Teachers want to add an electronic board to the back of a small router's gantry. This part holds that board over two crossbeams and surrounds a cover that lies between them.

Positions are from the midpoint between the beams, on their back faces.

- Beams: 20 mm wide, centres 63 mm apart, each with a slot 5.2 mm wide and 6.3 mm deep along its middle that takes M5 nuts.
- Board: four M3 holes, 62 mm across the beams and 82.5 mm along them.
- Cover: 42.4 mm across, 79.1 mm along, 5 mm high, centred. It must lift straight out, and the board must not press on it.
- Load: a light board and the push of a hand on its plugs.
- Indoor air up to 40 °C, with dust.
- 100 a year.

With only a light board to hold, an open PETG rectangle is enough. It prints flat, on the face that lies on the beams, without supports.

The bars are 2.8 mm wide and 5 mm high. They leave a window 79.7 mm long, 0.3 mm more than the cover at each end. Four 8.5 mm bosses at 62 x 82.5 mm are also 5 mm high, so a board laid straight on them touches the cover's top with no gap, and presses on it if the cover prints slightly high or a hand pushes on the plugs. Every board therefore needs 3 mm spacers under it, which also make room for solder pins. The bosses' 2.5 mm holes come out over the beams' open slots, 0.5 mm off centre, so a screw can come out by up to 6 mm before it strikes metal. An M3 screw cuts its own thread in them; it is at most 2.98 mm over its thread, and would drop through a plain 3 mm hole. How well it holds in them is to be tested.

The fixing ears sit on the beams' centre lines, 111 mm apart along them. That puts them outside the board's holes, where an M5 screw can be reached. Gussets 3.4 mm high join the ears to the frame's ends. The ears are 4.4 mm thick.

CAD program (CadQuery, mm):

```python
"""Board frame."""

import cadquery as cq

M5_CLEAR = 5.5
BEAM_X = (-16, 47)
EAR_SPAN = 111
EAR_D = 12
EAR_H = 4.4
FRAME_HOLES, FRAME_BOSS_D, FRAME_BOSS_HOLE, FRAME_H, FRAME_BAR = (62, 82.5), 8.5, 2.5, 5, 2.8  # M3 screws cut their threads in the boss holes
GUSSET_H, GUSSET_L = 3.4, 18
BEAM_SPAN = BEAM_X[1] - BEAM_X[0]

across, along = FRAME_HOLES
ear_x, edge = BEAM_SPAN / 2, (along + FRAME_BAR) / 2

bars = (
    cq.Workplane("XY")
    .rect(across + FRAME_BAR, along + FRAME_BAR)
    .rect(across - FRAME_BAR, along - FRAME_BAR)
    .extrude(FRAME_H)
)
bosses = cq.Workplane("XY").rarray(across, along, 2, 2).circle(FRAME_BOSS_D / 2).extrude(FRAME_H)
gusset = [(ear_x, edge), (ear_x - GUSSET_L, edge), (ear_x - GUSSET_L + EAR_SPAN / 2 - edge, EAR_SPAN / 2), (ear_x, EAR_SPAN / 2)]
gussets = (
    cq.Workplane("XY")
    .polyline(gusset)
    .close()
    .extrude(GUSSET_H)
    .mirror("YZ", union=True)
    .mirror("XZ", union=True)
)
ears = cq.Workplane("XY").rarray(2 * ear_x, EAR_SPAN, 2, 2).circle(EAR_D / 2).extrude(EAR_H)

frame = (
    bars.union(bosses)
    .union(gussets)
    .union(ears)
    .faces("<Z")
    .workplane(origin=(0, 0, 0))
    .rarray(2 * ear_x, EAR_SPAN, 2, 2)
    .hole(M5_CLEAR)
    .faces("<Z")
    .workplane(origin=(0, 0, 0))
    .rarray(across, along, 2, 2)
    .hole(FRAME_BOSS_HOLE)
)

result = frame
```
